On a tracked chassis, each portal leg stands beside the track frame. This part carries the leg's foot out to that frame. Sizes are in mm, with x from the machine's middle and z from the ground.

- Track frame: a rail with a vertical inboard face at x = 650, from z = 200 to 280, corners rounded 10.
- Leg: its foot covers x = 545 to 633 on a level face at z = 280 and is 80 wide along the machine. It is welded all round.
- On the front pair, a diagonal brace lands on the front face from x = 530 to 593.
- Nothing may reach inside x = 500 or below z = 180.
- Load: 24 kN from the leg at worst, in a kerb strike; the track answers at x = 760.
- Mud and water outdoors.
- 720 a year.

The job is a short cantilever with flat faces for three welded neighbours. Box tube gives those faces with two square saw cuts, so I take S355 tube, 80 x 80 x 5, with 10 mm corners. It matches the rail's height and the foot's width. With the round corners, though, the tube's top and the rail's face are each flat for only 60 of those 80 mm. The foot's front and rear walls, and this tube's top and bottom walls at the rail, therefore stand over a corner, with a gap of 1.3 mm at the wall's inside and 10 at its outside. Those seams are groove welds, filled flush; the others are fillets.

Bending is worst under the leg's middle, at x = 589: 24 kN x 171 mm = 4.1 kN m. With the vent taken off, the section modulus is 31 cm³, so that is 132 MPa against a yield of 355.

The tube is 126 long, from x = 524 to 650. That leaves 21 mm inboard of the leg's foot and 17 outboard for the weld beads. A 4 mm cover closes the inner end, which brings it to x = 520.

Welding closes the tube completely. A 6 mm vent in the middle of the underside lets hot gas out while the last seam is made, and lets no rain in.

The model, in CadQuery:

```python
"""Outrigger, with its middle at the origin. Here z runs along the tube and x is up, so the vent's wall, at -x, is the underside."""

import cadquery as cq

GAUGE = 1520
TUBE, TUBE_WALL, TUBE_R = 80, 5, 10
CAP_T = 4
VENT_D = 6
OUTRIGGER_X = 520
RAIL_W, RAIL_GAP = 40, 140
RAIL_X = GAUGE / 2 - RAIL_GAP / 2 - RAIL_W  # face that takes the outriggers
OUTRIGGER_L = RAIL_X - OUTRIGGER_X - CAP_T

bore = (
    cq.Workplane("XY")
    .box(TUBE - 2 * TUBE_WALL, TUBE - 2 * TUBE_WALL, OUTRIGGER_L)
    .edges("|Z")
    .fillet(TUBE_R - TUBE_WALL)
)
vent = cq.Workplane("YZ").circle(VENT_D / 2).extrude(-TUBE / 2)

result = (
    cq.Workplane("XY")
    .box(TUBE, TUBE, OUTRIGGER_L)
    .edges("|Z")
    .fillet(TUBE_R)
    .cut(bore)
    .cut(vent)
)
```
